A robot's screwdriver must yield 10 mm upward while it drives, so it rides on a small rail carriage through a connecting bracket. From the carriage's mounting face and centre: four M3 threads, 3.5 mm deep, lie ±10 mm across and ±7.5 mm along the travel. An 8 mm guide rod with an M6 end stands 27 mm out, its shoulder 24 mm up; a 15 mm spring round it presses down on the bracket with up to 19 N. The screwdriver's holder hangs 44 mm below centre on three M3 screws, 3 mm out and 11 mm apart, with the tool's axis 92 mm out. Driving torque peaks at 1.2 N m. Fifty are made each year.

The spring sits above the carriage and the tool below it, so the bracket becomes an upright plate with a tab at the top. I mill both from one block of 6061; a folded sheet would have a bend radius just where the tab must stay square to the rod.

Both legs are 6 mm thick and 32 mm wide. The 19 N spring, 21 mm from the plate, bends the tab to only 19 x 21 / 192 = 2 MPa. The foot's threads set the thickness: M3 in a 6 mm edge leaves 1.5 mm each side.

The carriage's threads are shallow. I sink the four screw heads by 1 mm, so an M3 x 8 reaches 3 mm into the 3.5 mm available; unsunk, it would reach only 2 mm.

The rod's M6 thread goes right through the tab, so that a nut can lock it from below.

CAD program (build123d, mm):

```python
"""Driver slide. x points out to the tool, z up; the carriage's mounting face lies at x = 21, its centre at y = 0, z = -20."""

from build123d import *

DOWN = (Align.CENTER, Align.CENTER, Align.MAX)
ALONG_X = Plane.YZ.location  # turns a hole's z along x
FLIP = Rot(180, 0, 0)
PITCH = {2: 0.4, 2.5: 0.45, 3: 0.5, 4: 0.7, 5: 0.8, 6: 1, 8: 1.25, 10: 1.5}
CLEAR = {2.5: 2.9, 3: 3.4, 4: 4.5, 5: 5.5, 6: 6.6, 8: 9, 10: 11}


def tapped(d, depth, through=False):
    """A tapped hole at each current location; a blind one is drilled two pitches deeper."""
    Cylinder(d / 2, depth, align=DOWN, mode=Mode.SUBTRACT)
    if not through:
        Cylinder((d - PITCH[d]) / 2, depth + 2 * PITCH[d], align=DOWN, mode=Mode.SUBTRACT)


def bored(d, depth):
    Cylinder(d / 2, depth, align=DOWN, mode=Mode.SUBTRACT)


def grid(xs, ys, z=0):
    return [Pos(x, y, z) for x in xs for y in ys]


def both(v):
    return (-v, v)


RAIL_H = 13  # height from the rail's underside to the carriage's top
RAIL_BX = 15  # carriage holes' pitch along the rail
RAIL_BY = 20  # carriage holes' pitch across
MOUNT = 8
CARRIAGE_Z = -20
SLIDE, SLIDE_Z, SLIDE_TAB, SLIDE_HALF = 6, (-64, 4), 66, 16
SLIDE_X = MOUNT + RAIL_H
ROD_X = 48


def carriage_screws():
    return [Pos(SLIDE_X + SLIDE, y, CARRIAGE_Z + z) * ALONG_X for y in both(RAIL_BY / 2) for z in both(RAIL_BX / 2)]


(z0, z1), x0 = SLIDE_Z, SLIDE_X
with BuildPart() as slide:
    with BuildSketch(Plane.XZ):
        Polygon((x0, z0), (x0 + SLIDE, z0), (x0 + SLIDE, z1 - SLIDE), (SLIDE_TAB, z1 - SLIDE), (SLIDE_TAB, z1), (x0, z1), align=None)
    extrude(amount=SLIDE_HALF, both=True)
    with Locations(*carriage_screws()):
        bored(CLEAR[3], SLIDE)
        bored(6.5, 1)
    with Locations((ROD_X, 0, z1)):
        tapped(6, SLIDE, through=True)
    with Locations(*[p * FLIP for p in grid([x0 + SLIDE / 2], (-11, 0, 11), z0)]):
        tapped(3, 7)

result = slide.part
```
